Inside a fixed square mast tube, 54 mm wide inside, slides a 50 mm square tube whose foot needs a shoe, so that metal does not rub on metal. From the lower end of the sliding tube as datum, a bracket 24 mm wide stands out from one face from 2 mm upward, and passes through a slot 25 mm wide in the fixed tube. The shoe takes up to 480 N sideways when the mast is fully raised and jolted, moves 200 mm at 8 mm/s without regular greasing, and must let the tubes slide freely when wet; 40 are needed a year.

Only 2 mm lies between the tubes, so the shoe is a thin square sleeve: 53.5 mm outside and 50.2 mm inside, with walls of 1.65 mm. The inside leaves 0.1 mm all round for adhesive, which backs the thin wall on the tube. The outside leaves 0.25 mm for sliding. That is too little for PA6, a common choice for such a shoe: soaked through, it grows by 2 percent or more, which is 1.1 mm over 53.5 mm, and the play is 0.5 mm in all. Only the glue would hold it back, and once that let go the mast would jam. The sleeve is therefore made of PET; this grows by about 0.2 percent at most, or 0.1 mm, and leaves 0.4 mm of the play.

It is 25 mm long. On a full face 480 N gives about 0.4 MPa. One face is opened by a 25 mm gap for the bracket. On each side of the gap a flat 12.25 mm wide still bears on the fixed tube, about 610 mm² in all, which gives 0.8 MPa. PET bears that dry at this slow speed.

The gap starts 2 mm above the lower end, just where the bracket does, so a narrow strip still closes the sleeve there and keeps it square while it is glued.

For 40 pieces it is milled from PET rather than moulded.

The part in OpenSCAD (millimetres):

```openscad
// Large slider, of PET, since PA6 swells by more than the play when wet. Bonded on the
// foot of the tube that runs inside, and open toward -Y for the bracket. z is the height
// above the floor: the sliding tube's lower end, the datum, lies at 662.

$fn = 96;

outer_stage_size = 60;
outer_stage_wall = 3;
middle_stage_size = 50;
middle_stage_low = 662;
mast_slot_w = 25;
guide_l = 25;
strut_foot_z = [664, 730];
guide_play = 0.5;
guide_bond = 0.2;
eps = 0.01;

module rounded_square(size, corner) {
    offset(r = corner)
        square(size - 2 * corner, center = true);
}

module slider() {
    difference() {
        translate([0, 0, middle_stage_low])
            linear_extrude(guide_l)
                rounded_square(outer_stage_size - 2 * outer_stage_wall - guide_play, 2);

        translate([0, 0, middle_stage_low - eps])
            linear_extrude(guide_l + 2 * eps)
                rounded_square(middle_stage_size + guide_bond, 3.5);

        translate([-mast_slot_w / 2, -outer_stage_size, strut_foot_z[0]])
            cube([mast_slot_w, outer_stage_size, strut_foot_z[1] - strut_foot_z[0]]);
    }
}

slider();
```
